Spur wheel for the roll drive of a robot's forearm. Distances x run forward from the elbow axis, in mm.

A 36-tooth pinion, module 2, 20°, with teeth from x = 214 to 232, drives it at a centre distance of 92. The wheel turns a 60 mm tube with a 6 mm key centred at x = 248, and must press against the inner ring of the tube's bearing at x = 258, a sealed 60 x 95 x 18. The tube has two spots for locking screws at x = 242, a quarter and a half turn from the key, clockwise seen from behind.

A second shaft runs inside at another speed. Its 45 x 68 x 12 bearing sits in the wheel from x = 222, with a 55 x 68 x 8 lip seal behind it. Another wheel's teeth end at x = 211. Outside, an 80 x 100 x 10 lip seal runs on the wheel from x = 246 to 256, with its lip at x = 248.

Peak torque at the wheel is 47 N m, at 2,160 rpm, in grease. We make 1,000 a year.

The centre distance gives 56 teeth: 2 × (36 + 56) / 2 = 92 mm. At the peak each tooth pair carries 47 / 0.056 = 840 N on a 16 mm face, which is light for case-hardened 16MnCr5. The blank is turned, then hobbed, broached and hardened. Both bores are ground after that, as the quench moves them by more than the 0.019 mm that the M6 bearing seat allows.

The wheel is also a bearing housing. From the rear its bore is 68 mm for seal and bearing, with a snap ring groove between them, and then 60 mm for the tube. The groove lies under the teeth, where there is most metal. A 3 mm collar carries the bore back to x = 212, 1 mm short of the next wheel's teeth.

Forward, an 80 mm hub reaches the bearing at x = 258. It is ground where the seal runs, at 9 m/s. Two M6 threads through its 10 mm wall take set screws that lock into the tube's spots.

The teeth bar the way from behind, so the outer seal must slip over the hub's front end. A 0.5 mm chamfer there would leave a 79 mm edge that can cut or fold the lip, so a smooth cone at 30° to the axis leads from 75.4 mm at x = 257 to 80 mm at x = 253, 5 mm clear of where the lip runs. The bearing's inner ring is only about 70 mm across, and an 80 mm face would turn some 0.3 mm from the bearing's standing seal. The hub's last 1 mm is therefore turned down to 68 mm, and touches the inner ring alone.

CAD program (FreeCAD, mm):

```python
"""J4 wheel."""

import math

import FreeCAD as App
import Part
from FreeCAD import Vector

X, Y, Z = Vector(1, 0, 0), Vector(0, 1, 0), Vector(0, 0, 1)
LEAD_IN = 0.5
TIGHT = 0.01
KEYS = {6: (6, 16, 3.5, 2.8)}
SNAP_RINGS = {68: (69.8, 1.5, 64.2)}
BEARINGS = {"6909": (45, 68, 12), "6012": (60, 95, 18)}
MODULE = 2
WRIST_GEARS = {"J4": (36, 56, 42, 215)}
GEAR_W = 16
J5_BEARING_AT = 222
J4_BEARING_AT = 258
J4_SET_SCREWS_AT = 242
J4_HUB_D = 80
J4_COLLAR_D = 78
J4_COLLAR_L = 3
J4_LEAD_D, J4_LEAD_L = 75.4, 4  # the cone that leads the outer seal onto the hub: small end, length
J4_FACE_D, J4_FACE_L = 68, 1  # the hub's end, which touches only the bearing's inner ring
BACKLASH = 0.1


def half_tooth(module, teeth, r, backlash=BACKLASH):
    """Half the angle of a 20 degree involute tooth at radius r."""
    pitch_r = module * teeth / 2
    rolled = [math.acos(min(1, pitch_r * math.cos(math.radians(20)) / v)) for v in (pitch_r, r)]
    return (math.pi * module / 2 - backlash) / (2 * pitch_r) + math.tan(rolled[0]) - rolled[0] - math.tan(rolled[1]) + rolled[1]


def toothed(blank, module, teeth, z0, z1):
    """Cuts the gaps of a spur gear; one tooth stands on +x."""
    root, tip = module * (teeth / 2 - 1.25), module * (teeth / 2 + 1.1)
    a, b = [], []
    for r in (root, root + (tip - root) / 3, tip):
        angle = math.pi / teeth - half_tooth(module, teeth, r)
        a.append(Vector(r * math.cos(angle), -r * math.sin(angle), z0))
        b.append(Vector(r * math.cos(angle), r * math.sin(angle), z0))
    edges = [
        Part.Arc(*a).toShape(),
        Part.LineSegment(a[2], b[2]).toShape(),
        Part.Arc(b[2], b[1], b[0]).toShape(),
        Part.LineSegment(b[0], a[0]).toShape(),
    ]
    gap = Part.Face(Part.Wire(edges)).extrude(Z * (z1 - z0))
    return blank.cut([gap.rotated(Vector(), Z, (k + 0.5) * 360 / teeth) for k in range(teeth)])


def make_j4_wheel():
    """Clamps the 60 mm tube to its bearing, and carries the bearing and the seal of the shaft inside.

    z = 0 lies 215 in front of the elbow axis, where the teeth begin; +z is forward.
    """
    _, teeth, _, at = WRIST_GEARS["J4"]
    _, ring, width = BEARINGS["6909"]
    seat_r = (ring - TIGHT) / 2  # this bearing's larger play takes a tighter seat (M6)
    bore, length = BEARINGS["6012"][0], J4_BEARING_AT - at
    bore_r, hub_r, collar_r = bore / 2, J4_HUB_D / 2, J4_COLLAR_D / 2
    tip_r = MODULE * (teeth + 2) / 2
    step = length - J4_FACE_L
    seat_end = J5_BEARING_AT - at + width
    groove_d, thick, _ = SNAP_RINGS[68]
    groove_z1 = J5_BEARING_AT - at
    groove_z0 = groove_z1 - thick - 0.1

    # (radius, height) up the outside and back down the bore
    profile = [
        (collar_r - LEAD_IN, -J4_COLLAR_L),
        (collar_r, -J4_COLLAR_L + LEAD_IN),
        (collar_r, 0),
        (tip_r - LEAD_IN, 0),
        (tip_r, LEAD_IN),
        (tip_r, GEAR_W - LEAD_IN),
        (tip_r - LEAD_IN, GEAR_W),
        (hub_r, GEAR_W),
        (hub_r, step - J4_LEAD_L),
        (J4_LEAD_D / 2, step),
        (J4_FACE_D / 2, step),
        (J4_FACE_D / 2, length),
        (bore_r + LEAD_IN, length),
        (bore_r, length - LEAD_IN),
        (bore_r, seat_end + LEAD_IN),
        (bore_r + LEAD_IN, seat_end),
        (seat_r, seat_end),
        # snap ring groove
        (seat_r, groove_z1),
        (groove_d / 2, groove_z1),
        (groove_d / 2, groove_z0),
        (seat_r, groove_z0),
        (seat_r, -J4_COLLAR_L + LEAD_IN),
        (seat_r + LEAD_IN, -J4_COLLAR_L),
    ]
    points = [Vector(r, 0, z) for r, z in profile]
    gear = Part.Face(Part.makePolygon(points + points[:1])).revolve(Vector(), Z, 360)
    gear.rotate(Vector(), Z, 180 / teeth)  # the seam falls in a tooth gap and in the keyway
    gear = toothed(gear, MODULE, teeth, 0, GEAR_W)

    key = 6
    gear = gear.cut(Part.makeBox(bore_r + KEYS[key][3], key, length, Vector(0, -key / 2, 0)))

    # Two set screws, a quarter and a half turn from the key.
    screw = 6
    for side in (Y, -X):
        start = side * (bore_r - 1) + Z * (J4_SET_SCREWS_AT - at)
        gear = gear.cut(Part.makeCylinder(screw / 2, hub_r - bore_r + 2, start, side))
    return gear


result = make_j4_wheel()
Part.show(result)
```
